A sensor glove for a 229 mm hand has to close on a wrist 165 mm round. This part is the band round the wrist. It also carries the battery.

Frame: that of the controller board on the back of the hand. The origin is the middle of the board's underside, x toward the fingers, y toward the thumb, z up.

- The hand of the glove ends on a skew line, from x -53 on the little-finger side to x -43 on the thumb side. The band goes over it and needs at least 5 mm of lap.
- Toward the hand, the glove widens on the little-finger side.
- A battery holder is sewn to the underside, from x -69 to x -39 and y -13 to y 11. It wants a nearly flat seat. The block weighs 45 g.
- A closing tab 30 mm wide crosses the little-finger side and pulls with up to 20 N.
- Worn for hours against the skin, indoors. Ten a year.

The hand is 64 mm larger round than the wrist, so the band has to open. It is one strip of neoprene fabric, 1.5 mm thick, cut with a knife round a template and rolled, and its two ends form the opening on the little-finger side. It must not be laser cut: neoprene contains chlorine and gives off hydrogen chloride, which harms lungs and machine. Closed, they stand about 2.4 mm apart under the tab.

Inside it measures about 172 mm round at the mouth, about 1 mm of play a side on the wrist. Top and underside are flat, which seats the battery, and the sides are rolled to a radius of 22.5 mm. The little-finger side flares by 20 degrees to follow the glove.

It runs from x -74 to x -37. That gives 6 to 16 mm of lap on the hand and takes the whole battery holder. Even if only half the tab's width pulls on it, 20 N on 15 x 1.5 mm is 0.9 MPa.

The model, in CadQuery:

```python
"""Cuff."""

import math
import cadquery as cq

FAR = 300
NEOPRENE = 1.5
CUFF_FROM, CUFF_TO = -74, -37
CUFF_TOP, CUFF_R = -2.5, 22.5
CUFF_THUMB_SIDE, CUFF_LITTLE_SIDE, CUFF_FLARE = 32, -33, 20
VENT_WRAP, VENT_GAP = 90, 6  # the opening under the tab: where it begins and how wide it is, in degrees round the little-finger side from the top
TAB_AT = -53


def wrist(out):
    """Flat above and below, round at the sides, flaring toward the little finger."""
    r, lean = CUFF_R + out, math.cos(math.radians(CUFF_FLARE))
    near = CUFF_THUMB_SIDE - CUFF_R
    sections = []
    for x in (CUFF_FROM, CUFF_TO):
        far = roll_line(x)
        sections.append(
            cq.Workplane("YZ", origin=(x, 0, CUFF_TOP - CUFF_R))
            .moveTo(far, r)
            .ellipseArc(r / lean, r, 90, 270)
            .lineTo(near, -r)
            .threePointArc((near + r, 0), (near, r))
            .close()
            .val()
        )
    return cq.Workplane(obj=cq.Solid.makeLoft(sections, True))


def roll_line(x):
    """The y at which the cuff's flat top rolls over toward the little finger."""
    flare = math.radians(CUFF_FLARE)
    return CUFF_LITTLE_SIDE + CUFF_R / math.cos(flare) - (x - CUFF_FROM) * math.tan(flare)


def sector(start, wrap):
    """All of the cuff's little-finger side from start degrees on, through wrap."""
    return (
        cq.Workplane("XZ")
        .moveTo(0, CUFF_R)
        .rect(FAR, CUFF_R)
        .revolve(wrap, (0, 0), (1, 0))
        .rotate((0, 0, 0), (1, 0, 0), start)
        .rotate((0, 0, 0), (0, 0, 1), -CUFF_FLARE)
        .translate((TAB_AT, roll_line(TAB_AT), CUFF_TOP - CUFF_R))
    )


result = wrist(0).cut(wrist(-NEOPRENE)).cut(sector(VENT_WRAP, VENT_GAP))
```
